- One side wall and the adjoining half of the floor of a vacuum chamber, 191 wide and 197 high inside. A second piece closes the other half.
- Datum, mm: the chamber's axis; depth from the back of the mouth's rim plate.
- Rim plate at depth 0 and back plate at depth 287.2. The back plate is 195 wide and reaches 100.5 above and below the axis.
- Roof plate: 195 wide, underside 98.5 above the axis.
- Inside: two tray ledges, tops 33 below and 22 above the axis.
- Outside: a flat heater, 240 x 125, centred on the wall at depth 149, and a leg under the floor, 55 from the middle. Aluminium sheets cover the floor to within 6 of the middle.
- Full vacuum, 0.101 N/mm², at up to 200 °C without permanent set.
- Air, nitrogen and water vapour inside; wiped clean by hand.
- 800 a year, two per oven.

Air pressure bends a flat-sided box most at its corners. So the corner between wall and floor is a fold, and the seam between the two halves lies in the middle of the floor, in the 12 mm gap between the aluminium sheets.

The piece is 4.76 mm stainless 304, laser-cut, folded once and passivated after welding. A strip of the 202 mm wall held at its ends sees 0.101 x 202² / (2 x 4.76²) = 91 MPa. The steel yields at about 145 MPa at 200 °C. At 3 mm it would see 229 MPa and stay bent.

The inside radius is 6 mm, more than one thickness, so the plate folds without cracking and the corner wipes clean.

The wall's top edge is plain and level with the roof's underside. The roof laps it by 2 mm and leaves 2.8 mm of open corner for the weld, so no plate has to fit inside a folded part.

The shape is the same from front and back, so one part, turned half round, makes both sides.

CAD program (OpenSCAD, mm):

```openscad
// Chamber side. A wall and half the floor. The seam between the two halves lies clear of heaters and spreaders.
// The origin is on the chamber's axis, halfway along the piece: y = 0 is at depth 143.6.

$fn = 96;

WALL = 4.76;
ROOM_W = 191;
ROOM_H = 197;
ROOM_D = 292;
ROOM_R = 6;
WALL_X = ROOM_W / 2 + WALL;
WALL_Z = ROOM_H / 2 + WALL;
CHAMBER_L = ROOM_D - WALL;

// Points of the bend between floor and wall, from the floor up.
function bend(r) = [
    for (i = [0 : $fn / 4])
        let (a = -90 + i * 360 / $fn)
        [ROOM_W / 2 - ROOM_R + r * cos(a), -ROOM_H / 2 + ROOM_R + r * sin(a)]
];

function reversed(points) = [for (i = [len(points) - 1 : -1 : 0]) points[i]];

// Section of folded sheet. The corners run anticlockwise along its outside.
module folded() {
    polygon(concat(
        [[0, -WALL_Z]],
        bend(ROOM_R + WALL),
        [[WALL_X, ROOM_H / 2], [ROOM_W / 2, ROOM_H / 2]],
        reversed(bend(ROOM_R)),
        [[0, -ROOM_H / 2]]
    ));
}

module side() {
    rotate([90, 0, 0])
        linear_extrude(height = CHAMBER_L, center = true)
            folded();
}

side();
```
